This part supports a sliding lock rod close to the notched ring that it enters. It belongs to a hand-turned load deck. The rod is 20 mm in diameter and lies horizontally, radial to the deck's turning axis, 22 mm below the steel deck plate.

Measured from that axis, the notched ring's rim is at radius 207 and a deck cross tube's face at 245; the part has to sit between them and turns with the deck, while the ring stands still. The next fixed thing below is 78 mm under the plate. A full load off centre on a slope pushes the rod sideways with 19 kN at the ring. The rod must still slide by hand after months of rain and dust. One per machine, 120 a year.

The nearer the support stands to the ring, the less the rod bends, so the block fills the gap: 35 mm of the 38 available, with 3 mm left to the fixed ring. Its back lies against the cross tube and its top against the deck plate, and it is welded to both.

A piece sawn from S355 bar, 60 wide and 40 high, needs only one hole. That hole is 20.5 mm, loose enough for a dirty rod to slide. It lies 22 mm below the top face, which leaves nearly 8 mm of steel under the rod and almost 20 mm on each side, where the load pushes. The pressure on the hole's side is 19,000 / (20 x 35) = 27 MPa on average. It is highest at the edge next to the ring, because the ring pushes the rod about 31 mm ahead of the block's middle. If the block alone has to hold the rod straight, that adds 6 x 19,000 x 31 / (20 x 35 x 35) = 144 MPa, which makes 171 MPa, about half the yield strength of S355.

The 60 mm width also spreads the weld's footing along the direction of the load.

CAD program (CadQuery, mm):

```python
"""Lock block. Hangs under the steel deck plate, whose underside is z = 0. x runs along the rod; x = 0 is the block's middle, 227.5 mm from the deck's turning axis. LOCK_Z and DECK_TOP are heights above the floor. A full load 300 mm off centre on 25 degrees puts 19 kN on the rod."""

import cadquery as cq

LOCK_Z = 678
GUIDE_BORE = 20.5
BLOCK_L = 35
BLOCK_W = 60
BLOCK_H = 40
DECK_TOP = 720
CENTRE_T = 20

block = (
    cq.Workplane("XY")
    .box(BLOCK_L, BLOCK_W, BLOCK_H)
    .translate((0, 0, -BLOCK_H / 2))
)
bore = (
    cq.Workplane("YZ", origin=(0, 0, LOCK_Z - DECK_TOP + CENTRE_T))
    .circle(GUIDE_BORE / 2)
    .extrude(BLOCK_L, both=True)
)

result = block.cut(bore)
```
